Wet parcels of up to 15 kg stand in a robot's front locker, above electronics. Catch what drips, in something the cleaner can lift out by hand.

The locker's floor is flat sheet. Measure from the cabinet's centreline and from the locker's front wall. Corner posts leave 424 mm between left and right. A riveted flange on the floor begins 282 mm behind the front wall, and another lies along the right side from 212 mm out. The mouth is on the left, from 24 to 281 mm behind the front wall and about 430 high, with its sill 12 mm above the floor. Parcels slide in over that sill and must not catch. We build 50 robots a year.

The sill sets the height: a rim at 12 mm is level with it, so a parcel slides across without catching. In plan the tray is 416 x 250 mm. That leaves 4 mm to the posts on each side and keeps it off the riveted flanges, so it lies flat and loose. It lies in line with the mouth, from 26 to 276 mm behind the front wall, and is 7 mm shorter than the mouth is wide, so the cleaner lifts it over the sill and draws it out level. The floor has room for 266 mm, but a tray of that length comes out only when tilted by about 16 degrees: a full one then keeps less than 0.1 litres, and the rest runs out above the electronics. Even the shorter tray, when full, spills at a slight tilt, so the cleaner first takes up most of the water with a sponge.

I thermoform it in ABS. One simple form is enough for 50 a year, there are no seams to leak, and the floor beneath carries the parcel's weight. The wall is 1.8 mm. Sides with 5 degrees of draft release from the form; 15 mm corners and a 5 mm bottom edge draw evenly and wipe clean.

Inside, about 411 x 245 x 10.2 mm holds 1.0 litre.

The model, in build123d:

```python
"""Front drip tray. The origin lies on the locker's floor under the tray's middle: on the cabinet's centreline, 151 mm behind the front wall. x runs to the left, y to the rear."""

from math import cos, radians, tan
from build123d import *

DRIP_W, DRIP_H, DRIP_WALL, DRIP_YS = 416, 12, 1.8, [(-192, 58), (105, 324)]  # ends of the front and the rear locker's tray, from the robot's middle; each tray holds about a litre and passes its locker's mouth level
Z = Vector(0, 0, 1)
CUT = Mode.SUBTRACT


def tub(w, l, r, z, height, draft, edge, inset, past=0):
    """A rounded box, w x l at z, that narrows over height to an edge radius. With inset it is the room inside; past carries it on beyond z."""
    way = 1 if height > 0 else -1
    grow = past * tan(radians(draft)) - inset / cos(radians(draft))
    length = abs(height) - inset + past
    with BuildPart() as body:
        with BuildSketch(Plane.XY.offset(z - way * past)):
            RectangleRounded(w + 2 * grow, l + 2 * grow, r + grow)
        extrude(amount=way * length)
        sides = body.faces().filter_by(Plane.XY, reverse=True)
        add(body.solids()[0].draft(sides, Plane((0, 0, z - way * past), z_dir=Z * way), draft), mode=Mode.REPLACE)
        fillet(body.edges().group_by(Axis.Z)[-1 if way > 0 else 0], edge - inset)
    return body.part


def drip_tray_body(k, inset, past=0):
    return tub(DRIP_W, DRIP_YS[k][1] - DRIP_YS[k][0], 15, DRIP_H, -DRIP_H, 5, 5, inset, past)


k = 0

with BuildPart() as tray:
    add(drip_tray_body(k, 0))
    add(drip_tray_body(k, DRIP_WALL, 1), mode=CUT)

result = tray.part
```
